- What it does: closes the outer side of a right-hand mecanum wheel, 96 mm across, and holds the outer ends of its nine roller pins.
- Datum: axle and middle plane; z outwards, x through the first roller.
- Pins: 3 x 51 mm, centred at 38.5 mm radius and z 0, 45° to the axle, leaning towards +y at the first roller as z rises. They are already fixed in the other half, and all nine must enter together.
- Rollers: 44.0 mm long, with 0.8 mm end play.
- Other half, meeting at z 0: centre boss 12.9 mm across; hole of 4.06 mm at 18.5 mm radius, +36°.
- A 6.5 mm spigot comes through the centre to z 1.3. A 12 x 1 mm washer clamps this half at z 1.6 with 500 N.
- A trim, 48 mm across, sits in its face. Five 6 mm posts stand on this half at z 1.6, 20.3 mm radius, the first at 0°, with 2.9 mm screws.
- Loads: 57 N a wheel; knocks of 100 N along a pin. 4,000 a year.

Getting nine pins in at once decides most of this piece. The seats are 3.12 mm wide, so 3 mm pins slide in, and blind, so they cannot come out. A tapered peg, 7 mm long, finds its hole first and lines the halves up. A ring 2 mm deep centres on the boss.

It is moulded in ABS. The seats open along the axle towards the middle plane, so no slanted slides are needed. The flange is 1.8 mm thick, and a gusset, 1.6 to 2 mm wide with its draft, ties each lug to the drum against knocks.

The web is 2.2 mm thick. It is spotted 0.6 mm deep for each post, with 3.4 mm screw holes. The washer lies in a 12.4 mm pocket whose floor is at z 1.6 and whose wall rises to z 5. The spigot has a 6.9 mm eye. The trim drops into a recess of 49.2 mm, slightly narrower at the web for draft.

The model, in FreeCAD:

```python
"""Outer hub right."""

import FreeCAD as App
import Part
from FreeCAD import Vector
from math import cos, radians, sin, tan

WHEEL_D, WHEEL_W = 96, 45
M3_CLEAR = 3.4
ROLLERS = 9
ROLLER_ANGLE = 45
ROLLER_D = 19
ROLLER_R = (WHEEL_D - ROLLER_D) / 2
CORE_L = 43.6
THRUST_H = 0.2
END_PLAY = 0.8
PIN_D, PIN_L, PIN_CHAMFER = 3, 51, 0.4
HUB_WALL, DRAFT = 1.8, 1
RECESS_R, RECESS_Z, RIDGE_R, CROWN_SLOPE = 24.6, 19.3, 29.5, 6
DRUM_R = 26.5
RIM_CORNER, FLARE_END, EDGE_BLEND, RIDGE_BLEND = (35, 12), (-3.7, -8.3), 0.7, 2
VALLEY_AT, VALLEY_HEADING, VALLEY_DIP, LUG_FLANK, ROOF_FLANK = (31.5, 24, 15.9), 23, 27, 36, 14
LUG_R, LUG_FACE, LUG_WALL, LUG_ROOT_X = 4.1, CORE_L / 2 + THRUST_H + END_PLAY / 2, 3.7, 30
LOOSE_SEAT, SEAT_GAP, SEAT_LEAD = PIN_D + 0.12, 0.25, 0.3  # a pin is pressed home in the inner half and slides into the outer
RIB_ANGLE, RIB_W, RIB_DRAFT, RIB_FOOT, RIB_TIP = 32, 2, 0.6, 2, (38, 13.5)  # a gusset from the drum to each lug: 100 N along the pin moves the lug 0.5
OUTER_WEB = 2.2
POCKET_D = 12.4
POCKET_WALL = 1.2
POCKET_TOP = 5
HEX_BOSS_D = 13
PILOT_H = 2
KEY_R, KEY_ANGLE, KEY_D, KEY_H, GATE_R, ROOT_BLEND = 18.5, 36, 4, 7, 24, 0.7
HUB_SCREW_R = 20.3
SPOT = 0.6
SPOKES = 5
POST_D = 6
WASHER_Z = OUTER_WEB - SPOT
SPIGOT_D = 6.5
SEAM_ANGLE = 4  # in a valley, clear of the ridges
X_AXIS, Z_AXIS = Vector(1, 0, 0), Vector(0, 0, 1)


def polar(r, angle):
    return r * cos(radians(angle)), r * sin(radians(angle))


def lean(height, angle=DRAFT):
    return height * tan(radians(angle))


ROLLER_PLANE = App.Placement(Vector(ROLLER_R, 0, 0), App.Rotation(X_AXIS, ROLLER_ANGLE - 90))
TURNS = [App.Rotation(Z_AXIS, 360 / ROLLERS * k) for k in range(ROLLERS)]


def round_hub(shape):
    return [shape.rotated(Vector(), Z_AXIS, 360 / ROLLERS * k) for k in range(ROLLERS)]


def prism(points, along):
    return Part.Face(Part.makePolygon(points + points[:1])).extrude(along)


def ring(points):
    """Revolves a profile of (radius, height) corners; a third number rounds the corner."""
    corners = [Vector(p[0], 0, p[1]) for p in points]
    edges, last = [], corners[-1]
    for i, point in enumerate(points):
        corner = corners[i]
        if len(point) == 2:
            edges.append(Part.LineSegment(last, corner).toShape())
            last = corner
            continue
        blend = point[2]
        back = (corners[i - 1] - corner).normalize()
        ahead = (corners[i + 1 - len(corners)] - corner).normalize()
        half = back.getAngle(ahead) / 2
        start, end = corner + back * (blend / tan(half)), corner + ahead * (blend / tan(half))
        middle = corner + (back + ahead).normalize() * (blend / sin(half) - blend)
        edges.append(Part.LineSegment(last, start).toShape())
        edges.append(Part.Arc(start, middle, end).toShape())
        last = end
    body = Part.Face(Part.Wire(edges)).revolve(Vector(), Z_AXIS, 360)
    return body.rotated(Vector(), Z_AXIS, SEAM_ANGLE)


def above(shape, point, normal):
    """What lies on the side of a plane that its normal points to."""
    half = Part.makeBox(100, 100, 100, Vector(-50, -50, 0))
    return shape.common(half.transformed(App.Placement(point, App.Rotation(Z_AXIS, normal)).toMatrix()))


def notch(wall):
    """The V between a lug's back and the roof over the next roller; both flanks are lowered by the wall."""
    plane = App.Placement(Vector(*VALLEY_AT), App.Rotation(Z_AXIS, VALLEY_HEADING + 90) * App.Rotation(X_AXIS, VALLEY_DIP + 90))
    a, b = tan(radians(LUG_FLANK)), tan(radians(ROOF_FLANK))
    low_a, low_b = wall / cos(radians(LUG_FLANK)), wall / cos(radians(ROOF_FLANK))
    u, left, right = (low_b - low_a) / (a + b), -17, 16
    outline = (left, -a * left - low_a), (u, b * u - low_b), (right, b * right - low_b), (right, 16), (left, 16)
    wedge = prism([Vector(x, y, -17.5) for x, y in outline], Vector(0, 0, 38))
    return wedge.transformed(plane.toMatrix())


def crown(wall=0.0):
    """All that lies under the hub's faceted face; with a wall, the room under the flange."""
    top, reach = WHEEL_W / 2 - wall, WHEEL_D / 2
    edge = (DRUM_R, top - (RIDGE_R - DRUM_R) * 0.8) if wall else (RECESS_R, RECESS_Z)
    foot = (DRUM_R - lean(edge[1]), 0) if wall else (RECESS_R, 0)
    body = ring([foot, (reach, 0), (reach, top - lean(reach - RIDGE_R, CROWN_SLOPE)), (RIDGE_R, top, RIDGE_BLEND), edge])
    return body.cut(round_hub(notch(wall))).removeSplitter()


def lug():
    """A round-nosed ear, square to the pin."""
    valley, nose = ROLLER_PLANE.inverse().multVec(Vector(*VALLEY_AT)), Vector(*polar(LUG_R, 80))
    start, end = Vector(*polar(LUG_R, -60)), Vector(*FLARE_END)
    tip = Part.Arc(nose, Vector(LUG_R, 0, 0), start).toShape()
    # the flare leaves the tip along its tangent
    tangent, chord = Vector(*polar(-1, 30)), (end - start).normalize()
    middle = start + (tangent + chord) * ((end - start).Length / 2 / (1 + tangent.dot(chord)))
    flare = Part.Arc(start, middle, end).toShape()
    back = Part.makePolygon([end, Vector(LUG_ROOT_X - ROLLER_R, FLARE_END[1], 0), Vector(valley.x, valley.y, 0), nose])
    ear = Part.Face(Part.Wire([tip, flare] + back.Edges)).extrude(Vector(0, 0, 2 * LUG_WALL))
    return ear.translated(Vector(0, 0, LUG_FACE)).transformed(ROLLER_PLANE.toMatrix())


def slot(r, length, z):
    right, left = Vector(r, 0, z), Vector(-r, 0, z)
    far_right, far_left = Vector(r, length, z), Vector(-r, length, z)
    return Part.Wire([
        Part.Arc(left, Vector(0, -r, z), right).toShape(),
        Part.LineSegment(right, far_right).toShape(),
        Part.Arc(far_right, Vector(0, length + r, z), far_left).toShape(),
        Part.LineSegment(far_left, left).toShape(),
    ])


def pin_seat():
    """Takes the pin's end one diameter deep. The ground presses the pin into its closed sides. Toward the other half a wall along the axle
    lies against the pin's chamfer, so that the halves close and leave their moulds along the axle."""
    r, gap = LOOSE_SEAT / 2, SEAT_GAP
    y, z = polar(PIN_L / 2 + gap, ROLLER_ANGLE)
    wall_y, _ = polar(PIN_L / 2 + PIN_D / 2 - PIN_CHAMFER + 0.6 * gap, ROLLER_ANGLE)
    end = Part.Face(Part.Wire(Part.makeCircle(r, Vector(0, 0, PIN_L / 2 + gap)))).transformed(ROLLER_PLANE.toMatrix())
    bore = end.extrude(Vector(0, *polar(-2 * PIN_D, ROLLER_ANGLE)))
    slide = end.extrude(Vector(0, 0, -3 * PIN_D))
    corners = (y, z), (y - PIN_D, z - PIN_D), (y, z - 2 * PIN_D)
    between = prism([Vector(ROLLER_R - r, *p) for p in corners], Vector(2 * r, 0, 0))
    mouth, depth = r + 2 * SEAT_LEAD, 2 * SEAT_LEAD + 0.1
    lead = Part.makeLoft([slot(mouth, 0.8 * PIN_D, LUG_FACE - SEAT_LEAD),
                          slot(mouth - depth, 0.8 * PIN_D, LUG_FACE - SEAT_LEAD + depth)], True, True)
    seat = bore.fuse(slide).fuse(between).removeSplitter()
    seat = seat.fuse(lead.transformed(ROLLER_PLANE.toMatrix())).removeSplitter()
    return above(seat, Vector(0, wall_y, z - PIN_D / 2), Vector(0, -1, -lean(1)))


def gusset():
    """Ties a lug to the drum, under the valley behind it."""
    tip_r, tip_z = RIB_TIP
    outlines = []
    for z, inset in (WHEEL_W / 2, 0), (RIB_FOOT, lean(WHEEL_W / 2 - RIB_FOOT, RIB_DRAFT)):
        x1, x2, y = RECESS_R + 1 + inset, tip_r - inset, RIB_W / 2 - inset
        outlines.append(Part.makePolygon([Vector(x1, -y, z), Vector(x2, -y, z), Vector(x2, y, z), Vector(x1, y, z), Vector(x1, -y, z)]))
    rib = Part.makeLoft(outlines, True, True)
    run, rise = tip_r - DRUM_R, tip_z - RIB_FOOT
    rib = above(rib, Vector(tip_r, 0, tip_z), Vector(-rise, 0, run))
    return rib.rotated(Vector(), Z_AXIS, RIB_ANGLE)


def flange():
    """The faceted flange with its nine lugs, on a drum that reaches the middle plane. The creases between its facets stay sharp"""
    corner, valley = Vector(*RIM_CORNER), Vector(*VALLEY_AT)
    along_rim = (TURNS[1].multVec(corner) - Vector(*VALLEY_AT[:2])).normalize()
    under_lug = Vector(*VALLEY_AT[:2]) - along_rim * 5.5
    part = prism([turn.multVec(p) for turn in TURNS for p in (corner, under_lug)], Vector(0, 0, WHEEL_W / 2))
    part = part.cut(crown(HUB_WALL)).removeSplitter()
    part = part.multiFuse(round_hub(lug()) + round_hub(gusset())).removeSplitter()
    part = part.common(crown()).removeSplitter()
    for spot in (valley + along_rim * 2 + Vector(0, 0, 1), valley + Vector(3, -0.7, 0)):  # on the roof's rim, then on the lug's
        edges = part.Edges
        rim = []
        for turn in TURNS:
            near = Part.Vertex(turn.multVec(spot))
            rim.append(min(edges, key=lambda e: e.distToShape(near)[0]))
        part = part.makeFillet(EDGE_BLEND, rim)
    return part


r = RECESS_R - lean(RECESS_Z, DRAFT / 2)
pilot, pocket, eye = HEX_BOSS_D / 2 + 0.05, POCKET_D / 2, SPIGOT_D / 2 + 0.2
hub = flange().cut(round_hub(pin_seat()))

# web, pilot ring, and the pocket for the wheel screw's washer
web = ring([(eye, 0), (pilot, 0), (pilot, 0.4 - PILOT_H), (pilot + 0.4, -PILOT_H), (pilot + 1.6, -PILOT_H), (pilot + 1.7, 0), (RECESS_R, 0),
            (RECESS_R, RECESS_Z), (r, OUTER_WEB, ROOT_BLEND), (pocket + POCKET_WALL + 0.2, OUTER_WEB, ROOT_BLEND),
            (pocket + POCKET_WALL + 0.1, POCKET_TOP), (pocket + 0.4, POCKET_TOP), (pocket, WASHER_Z), (eye, WASHER_Z)])
hub = hub.fuse(web).removeSplitter()

holes = []
for k in range(SPOKES):
    x, y = polar(HUB_SCREW_R, 360 / SPOKES * k)
    holes.append(Part.makeCylinder(M3_CLEAR / 2, OUTER_WEB, Vector(x, y, 0)))
    holes.append(Part.makeCylinder(POST_D / 2 + 0.15, OUTER_WEB, Vector(x, y, WASHER_Z)))
hub = hub.cut(holes)
hub = hub.cut(Part.makeCone(1.8, 1.6, SPOT, Vector(GATE_R, 0, 0)))  # room for the other half's gate mark

# the peg lines the halves up before the pins meet their seats
peg = Part.makeCone(KEY_D / 2 - 0.12, KEY_D / 2 - 0.03, KEY_H, Vector(*polar(KEY_R, KEY_ANGLE), -KEY_H))
peg = peg.makeChamfer(0.6, [e for e in peg.Edges if e.CenterOfMass.z < 0.01 - KEY_H])
hub = hub.fuse(peg).removeSplitter()

result = hub
Part.show(result)
```
